- Two swing arms carry the drive wheels of a robot. This part joins them, so that both wheels rise and fall together and stay parallel.
- Datum: the point midway between the arms, on the line through their joining holes.
- The arms' inner faces are flat, upright and at x = ±120. Each arm is 14 thick and has a 6.6 mm hole on the line and two holes for 4 mm dowels, 10 above and 10 below it.
- Room: base plate 28 below, gearbox 25 above, a circuit board 10 behind.
- Load: as the robot tips a parcel out sideways, one arm is pushed up and the other down. That twists this part with 6.5 N m; the wheels, 116 from the arms' pivots, should then differ by less than 0.5 in height.
- 600 a year, indoors.

The job is stiffness in twist and two parallel ends. A solid aluminium bar, 30 high and 15 deep, fits the room with 2.5 mm left to the board.

Over 240 mm it twists by 6,500 × 240 / (26,000 × 23,200) = 0.0026 rad. At 116 mm that is 0.3 mm between the wheels, inside the limit. A tube would be lighter, but would need end blocks for the threads.

The ends are milled, because they set the wheels parallel. Each has an M6 thread 14 deep in the middle, for a screw through the arm. The screw alone would have to hold the twist by friction, so two 4 mm dowels, 20 apart, take it: 6,500 / 20 = 325 N each. Their holes are 8 deep and 0.02 under size, so the dowels stay in the bar when an arm comes off.

The model, in CadQuery:

```python
"""Axle beam; y is up."""

import cadquery as cq

PITCH = {3: 0.5, 4: 0.7, 5: 0.8, 6: 1}
SEAT_TIGHT = 0.02
DOWEL_D = 4
DOWEL_DEPTH = 8
DOWEL_SEAT = DOWEL_D - SEAT_TIGHT
SWING_X = 127
SWING_T = 14
BEAM_W = 15
BEAM_H = 30
BEAM_DOWELS = 20
BEAM_TAP = 14
BEAM_L = 2 * SWING_X - SWING_T
SIDES = (1, -1)


def drilled(y, d, depth):
    """A blind hole with the drill's point, into the beam's +x end at height y."""
    return (
        cq.Workplane("XY", origin=(BEAM_L / 2, y, 0))
        .polyline([(0, 0), (0, d / 2), (-depth, d / 2), (-depth - 0.3 * d, 0)])
        .close()
        .revolve(360, (0, 0), (1, 0))
    )


def tapped(y, d, depth):
    """A drilled hole whose thread stands at its major diameter."""
    thread = cq.Workplane("YZ", origin=(BEAM_L / 2, y, 0)).circle(d / 2).extrude(-depth)
    return drilled(y, d - PITCH[d], depth + 4 * PITCH[d]).union(thread)


holes = [tapped(0, 6, BEAM_TAP)]
for way in SIDES:
    holes.append(drilled(way * BEAM_DOWELS / 2, DOWEL_SEAT, DOWEL_DEPTH))

beam = cq.Workplane("XY").box(BEAM_L, BEAM_H, BEAM_W)
for hole in holes:
    beam = beam.cut(hole).cut(hole.mirror("YZ"))

result = beam
```
